Between a servo and the push rod of a finger drive we need an arm. Distances x are from the rod's mid-plane along the servo's axis, and angles are about that axis.

The horn's face is at x = 7.3. It is 13 mm across, with two M2 threads on a 9 mm circle, square to the arm. The rod is 6 mm thick, and its pivot must run at 18.5 mm radius. That pivot is a steel pin with a 4.05 mm knurled stub 4.6 mm long and a 7.5 mm flange whose back is at x = 3.9. An M2 screw and a 6 mm washer pull it up from the far side.

The servo's holder stands at x = 9.5. From it two lugs reach in to x = 5.6, between 8.6 and 12.5 mm radius, with faces at 224° and 305.5°. The arm has to stop at 60° and 109.5°.

Torque is limited to 300 N mm, which is 20 N in the rod, four strokes a second. Forty a year.

The faces of the lugs are 81.5° apart and the arm may swing 49.5°, so a tail opposite the arm must be 32° wide. It reaches 12.5 mm radius and fills x = 5.6 to 8.8. On a stop it takes 300 / 10.6 = 28 N on about 12 mm², some 2.3 MPa, which PA12 carries easily. I print the crank from nylon powder, since recess, tail and arm lie at different levels.

The arm is 4.9 mm thick, from x = 3.9 to 8.8, and clears the servo's holder by 0.7 mm. A recess 13.2 mm wide and 1.5 mm deep centres it on the horn. The two screws are countersunk from the rod's side, so nothing there meets the rod.

The eye is sized to 4 mm in a jig for the knurled stub, with 2 mm of wall round it. The stub is 0.3 mm shorter than the arm is thick, so the pin's screw really draws its flange tight.

CAD program (OpenSCAD, mm):

```openscad
// Crank. The origin is on the servo's axis, in the face toward the rod: z = 0 is the brief's x = 3.9.
//
// z points to the servo, and the arm lies along the program's own x.

$fn = 96;
eps = 0.01;

LINK_R = 4;
PLATE_T = 2;
GAP = 6.2;
EDGE = 0.3;
SIDE_X = GAP / 2 + PLATE_T;
CLEAR = 2.2;
SINK = 4.5;
SERVO_BOSS = 13;
HORN_TOP = 4.7;
HORN_PCD = 9;
HORN_SCREWS = [[0, -HORN_PCD / 2], [0, HORN_PCD / 2]];
PLAY = 0.2;
SERVO_X = 12;
CRANK = 18.5;
CRANK_X = 3.9;
CRANK_T = 4.9;
HUB_R = 8;
CRANK_EYE = 4;
STOP_R = 12.5;
STOP_X = SIDE_X + 0.5;
TAIL_ANGLE = 32;
FILLET = 0.5;

function arc(radius, start, end, steps = 32) =
    [for (i = [0 : steps])
        let (a = start + (end - start) * i / steps)
        radius * [cos(a), sin(a)]];

// A piece of a ring about the origin, between two angles.
module sector(inner, outer, start, end) {
    polygon(concat(arc(outer, start, end), arc(inner, end, start)));
}

// A countersunk clearance hole for an ISO 10642 screw, its head at z = 0.
module sink(depth) {
    translate([0, 0, -eps]) {
        cylinder(d = CLEAR, h = depth + 2 * eps);
        cylinder(r1 = SINK / 2 + eps, r2 = 0, h = SINK / 2 + eps);
    }
}

// A bore whose mouth, at z = 0, is chamfered.
module lead_in(diameter, depth) {
    translate([0, 0, -eps]) {
        cylinder(d = diameter, h = depth + eps);
        cylinder(r1 = diameter / 2 + EDGE + eps, r2 = diameter / 2 - EDGE, h = 2 * EDGE + eps);
    }
}

// The recess that centres a lever on the servo's horn, and its two screws.
module horn_seat(floor_z, top) {
    translate([0, 0, top])
        mirror([0, 0, 1])
            lead_in(SERVO_BOSS + PLAY, top - floor_z);
    for (p = HORN_SCREWS)
        translate(p)
            sink(floor_z);
}

// A disc whose top edge is rounded.
module rounded_disc(radius, height) {
    rotate_extrude()
        polygon(concat(
            [[0, 0], [radius, 0]],
            [for (p = arc(FILLET, 0, 90, 16)) p + [radius - FILLET, height - FILLET]],
            [[0, height]]
        ));
}

// A hub and a tip, joined by their tangents.
module lever(length, tip, height) {
    hull() {
        rounded_disc(HUB_R, height);
        translate([length, 0, 0])
            rounded_disc(tip, height);
    }
}

difference() {
    union() {
        lever(CRANK, LINK_R, CRANK_T);
        translate([0, 0, STOP_X - CRANK_X])
            linear_extrude(CRANK_T - (STOP_X - CRANK_X))
                sector(HUB_R - 1, STOP_R, 180 - TAIL_ANGLE / 2, 180 + TAIL_ANGLE / 2);
    }
    horn_seat(SERVO_X - HORN_TOP - CRANK_X, CRANK_T);
    translate([CRANK, 0, 0])
        lead_in(CRANK_EYE, CRANK_T + eps);
}
```
